A three-finger gripper has to go on a standard robot flange, and the two patterns do not match. Heights are from the gripper's shoulder.

The gripper has a 36 mm spigot, 12 mm long, above a Ø54 body. Three radial M4 threads lie at height 8, at 90°, 180° and 270° from the flange's pin hole.

The robot's face is ISO 9409-1-50-4-M6: Ø63, with a recess 31.5 mm wide and 5 mm deep, four M6 threads 9 mm deep on Ø50, at 45° to the pin hole, and a 6 mm pin hole on the same circle.

The gripper weighs 0.64 kg. If its fingers jam, up to 79 N m can twist it before the robot's last brake slips. It works in coolant mist and in sight of visitors, and should add little length. 1,000 a year.

The two patterns are on one axis, so a single turned disc of 6061 joins them. It is Ø63, like the robot's face, and 22 mm long.

A boss of 31.46 mm, 3 mm high, enters the robot's recess, and a pressed-in 6 mm pin clocks it. Below, a 36.04 mm bore, 12.5 mm deep, takes the gripper's spigot with room at its end.

The M6 screws go in from the gripper's side. Their heads sink into deep counterbores that leave a 4.5 mm floor, so M6 × 12 screws reach 7.5 mm into the flange. These bores leave only 1.25 mm of wall outside and 1.7 mm toward the spigot. The adapter is bolted on first, and the gripper follows.

Three countersunk M4 screws hold the gripper from the side. A jam puts 79 / (3 × 0.018) = 1,460 N on each. In shear that is 1,460 / 7.75 = 190 N/mm² on the thread's core, and class 8.8 bears 370. But the shanks have 0.25 mm of play in their 4.5 mm holes, so a full jam can turn the gripper by 0.8° and bend them; after one, the screws are replaced. Polish and plating keep the mist off the disc, but not out of the counterbores: these reach out to Ø60.5, and the gripper covers them only to Ø54. Four gaps 3.25 mm wide would stay open to coolant and to sight. So before the gripper goes on, each counterbore is shut with a nitrile rubber plug, 11 mm across and 8 mm long, pressed in flush. Squeezed into the 10.5 mm bore it grows to 8.8 mm, and the 6 mm screw head leaves it 11.5 mm, so it doesn't hold the gripper off. The gripper's shoulder keeps it in. To take the adapter off, the plugs are drawn with a wood screw.

The part in build123d (millimetres):

```python
"""Hand adapter."""

import math
from collections import namedtuple
from functools import cache
from build123d import *

SLIP = 0.04  # pilots; on the diameter
PRESS = 0.03  # the pin in its reamed hole, on the diameter; the pin is ground to m6
LEAD_IN = 0.5
CLEARANCE = {2.5: 2.9, 3: 3.4, 4: 4.5, 5: 5.5, 6: 6.6, 10: 11}
SINK = 2.24  # ISO 10642 head over its thread
DRILL_POINT = 0.3  # length of a 118 degree point over its diameter
Screws = namedtuple("Screws", "size length count circle", defaults=[0])
Bore = namedtuple("Bore", "at along d depth tap tap_depth sink ream flat", defaults=[0, 0, 0, 0, False])
TOOL_FACE_D = 63
TOOL_RECESS = 31.5
TOOL_PIN = 6
TOOL_SCREWS = Screws(6, 12, 4, 50)
ADAPTER_HEIGHT, ADAPTER_FLOOR, HAND_SPIGOT, HAND_SPIGOT_LENGTH = 22, 4.5, 36, 12
ADAPTER_PIN_SHANK = 7
HAND_SCREWS, HAND_SCREW_Z, HAND_SCREW_ANGLES = Screws(4, 20, 3), 8, (90, 180, 270)


def polar(r, angle, z=0.0):
    return Vector(r * math.cos(math.radians(angle)), r * math.sin(math.radians(angle)), z)


def angles(count, half_step=False):
    return [(k + 0.5 * half_step) * 360 / count for k in range(count)]


def circle_of(screws, z, half_step=False):
    return [polar(screws.circle / 2, a, z) for a in angles(screws.count, half_step)]


def corners(points):
    """The points of an outline; a third number breaks that corner by a chamfer."""
    flat, out = [Vector(p[0], p[1]) for p in points], []
    for k, point in enumerate(points):
        near = (flat[k - 1], flat[(k + 1) % len(flat)]) if len(point) > 2 else ()
        out += [flat[k] + (other - flat[k]).normalized() * point[2] for other in near] or [flat[k]]
    return out


def half_section(*points, on=Plane.XY):
    """A sketch of (radius, height) points, to be revolved about the normal of the plane."""
    with BuildSketch(Plane(on.origin, on.x_dir, -on.y_dir)) as sketch:
        with BuildLine():
            Polyline(*corners(points), close=True)
        make_face()
    return sketch.sketch


@cache
def cutter(d, depth, tap, tap_depth, sink, ream, flat):
    """What drill, tap and countersink take out, from z = 0 along +z."""
    r = (ream or d) / 2
    mouth = [(tap / 2, -1), (tap / 2, tap_depth), (r, tap_depth)] if tap else [(sink / 2, -1), (sink / 2, 0), (r, sink / 2 - r)] if sink else [(r, -1)]
    with BuildPart() as tool:
        revolve(half_section((0, -1), *mouth, (r, depth), (0, depth + (0 if flat else DRILL_POINT * d))), Axis.Z)
    return tool.part


def drilled(bores):
    return [Plane(b.at, z_dir=b.along) * cutter(*b[2:]) for b in bores]


def adapter_bores():
    bores = [Bore(Vector(TOOL_SCREWS.circle / 2, 0, ADAPTER_HEIGHT), Vector(0, 0, -1), TOOL_PIN - 0.2, ADAPTER_PIN_SHANK, ream=TOOL_PIN - PRESS)]
    for p in circle_of(TOOL_SCREWS, 0, True):  # a rubber plug shuts each counterbore once its screw is in
        bores += [Bore(p, Vector(0, 0, 1), CLEARANCE[TOOL_SCREWS.size], ADAPTER_HEIGHT + 1), Bore(p, Vector(0, 0, 1), 10.5, ADAPTER_HEIGHT - ADAPTER_FLOOR, flat=True)]
    size = HAND_SCREWS.size
    return bores + [Bore(polar(TOOL_FACE_D / 2 - 0.5, a, HAND_SCREW_Z), polar(-1, a), CLEARANCE[size], 14, sink=SINK * size) for a in HAND_SCREW_ANGLES]


@cache
def make_hand_adapter():
    """ISO 9409-1-50-4-M6 above, the hand's spigot below."""
    r, pilot, bore = TOOL_FACE_D / 2, (TOOL_RECESS - SLIP) / 2, (HAND_SPIGOT + SLIP) / 2
    with BuildPart() as adapter:
        revolve(half_section(
            (0, HAND_SPIGOT_LENGTH + 0.5), (bore, HAND_SPIGOT_LENGTH + 0.5), (bore, 0, LEAD_IN), (r, 0, 0.5), (r, ADAPTER_HEIGHT, 1.5),
            (pilot, ADAPTER_HEIGHT), (pilot, ADAPTER_HEIGHT + 3, LEAD_IN), (0, ADAPTER_HEIGHT + 3)), Axis.Z)
        add(drilled(adapter_bores()), mode=Mode.SUBTRACT)
    return adapter.part


result = make_hand_adapter()
```
